The conductors of an induction rotor are wanted, 1,500 sets a year.

- They fill 28 closed slots in an iron core 109.3 mm across and 140 mm long. The slots are skewed by 10° and have about 91 mm² each, between radii of 32.6 and 53.6 mm.
- All bars must be joined at both ends. The motor has four poles.
- The rotor turns at about 1,450 rpm in a housing with oil standing 36 mm below its axis. The part must throw that oil over the coil ends, which surround it with a 115 mm bore, up to 111 mm from the core's middle.
- A fixed bearing boss faces it at 100 mm from the core's middle.
- A shaft is pressed into the core's 40 mm bore after casting. Its collar, 43 mm across, bears on one end of the core, inside this part.
- The finished rotor is balanced in two planes to G6.3. This part must supply the means, and nothing may work loose.

Liquid metal fills skewed, closed slots completely, so bars and rings are pressure die cast in the core in one shot. A380 fills them well. It conducts less than half as well as pure aluminium, which I accept as more slip.

With 28 bars and four poles, a ring carries 2.25 times a bar's current. Each ring is 29 mm deep and 6.5 mm thick. Its sloped sides and rounded edges leave about 183 mm² or 2.02 bars, so its current is 11% denser than a bar's and heats it about a quarter more for its volume. I accept that, as the rings run through the oil.

Eight blades on each ring reach a radius of 50 mm and so dip 14 mm into the oil. They are 17.5 mm high and end 94 mm from the middle, 6 mm short of the boss. They are drafted by 2° to leave the die.

Between the blades stand eight flat pegs. Balancing mills down those on the heavy side, as shown on one peg at each end, so no weight is added that could come off.

The part in CadQuery (millimetres):

```python
"""Rotor cage."""

import math
import cadquery as cq

stack_length = 140
slot_count = 36
bar_count, bar_outer, bar_inner = 28, (50.6, 3), (34, 1.4)  # centre and radius of a bar's two ends
end_ring_d, end_ring_bore, end_ring_length, bar_skew = 108, 50, 6.5, 360 / slot_count
blade_count, blade_circle, blade_width, blade_thickness, blade_height = 8, 82, 18, 4, 17.5  # they dip in the bath, and fling oil over the upper coil ends and the rotor's bearings
peg_circle, peg_width, peg_thickness, peg_stub = 94, 15, 5.5, 3.5  # a flat peg between each two blades; those on the heavy side are milled down, so that no weight can come loose
cage_draft, cage_fillet = 2, 1


def tan(degrees):
    return math.tan(math.radians(degrees))


def rotor_bars():
    """Pear-shaped bars under a closed bridge, skewed by one stator slot against cogging."""
    (outer, big), (inner, small) = bar_outer, bar_inner
    lean = math.asin((big - small) / (outer - inner))
    x, y = -math.sin(lean), math.cos(lean)
    bar = (
        cq.Workplane("XY", origin=(0, 0, -stack_length / 2))
        .transformed(rotate=(0, 0, -bar_skew / 2))
        .moveTo(outer + big * x, -big * y)
        .threePointArc((outer + big, 0), (outer + big * x, big * y))
        .lineTo(inner + small * x, small * y)
        .threePointArc((inner - small, 0), (inner + small * x, -small * y))
        .close()
        .twistExtrude(stack_length, bar_skew)
        .val()
    )
    return cq.Workplane("XY").polarArray(0, 0, 360, bar_count).eachpoint(lambda loc: bar.moved(loc))


def end_rings():
    """Both rings that short the bars, with their blades and pegs."""
    start, end = stack_length / 2, stack_length / 2 + end_ring_length
    blades = (
        cq.Workplane("XY", origin=(0, 0, end))
        .polarArray(blade_circle / 2, 0, 360, blade_count)
        .slot2D(blade_width, blade_thickness)
        .polarArray(peg_circle / 2, 180 / blade_count, 360, blade_count)
        .slot2D(peg_width, peg_thickness, 90)
        .extrude(blade_height, taper=cage_draft)
    )
    ring = (
        cq.Workplane("XZ")
        .polyline([
            (end_ring_bore / 2, start),
            (end_ring_d / 2, start),
            (end_ring_d / 2 - end_ring_length * tan(cage_draft), end),
            (end_ring_bore / 2 + 1, end),
        ])
        .close()
        .revolve(360, (0, 0, 0), (0, 1, 0))
        .edges(">Z")
        .fillet(2)
        .union(blades)
        # the feet of the blades and pegs, without the ring's own circles
        .edges()
        .filter(lambda e: abs(e.Center().z - end) < 0.01 and math.hypot(e.Center().x, e.Center().y) > 1)
        .fillet(cage_fillet)
    )
    return ring.union(ring.mirror("XY"))


peg_cutter = (
    cq.Workplane("XY", origin=(0, 0, stack_length / 2 + end_ring_length + peg_stub))
    .transformed(rotate=(0, 0, 180 / blade_count))
    .moveTo(peg_circle / 2, 0)
    .circle(peg_width / 2 + cage_fillet)
    .extrude(blade_height)
)
cropped_pegs = [peg_cutter.rotate((0, 0, 0), (1, 0, 0), turn) for turn in (0, 180)]  # their number, places and heights differ from rotor to rotor

cage = end_rings()
for cropped_peg in cropped_pegs:
    cage = cage.cut(cropped_peg)
cage = cage.union(rotor_bars())

result = cage
```
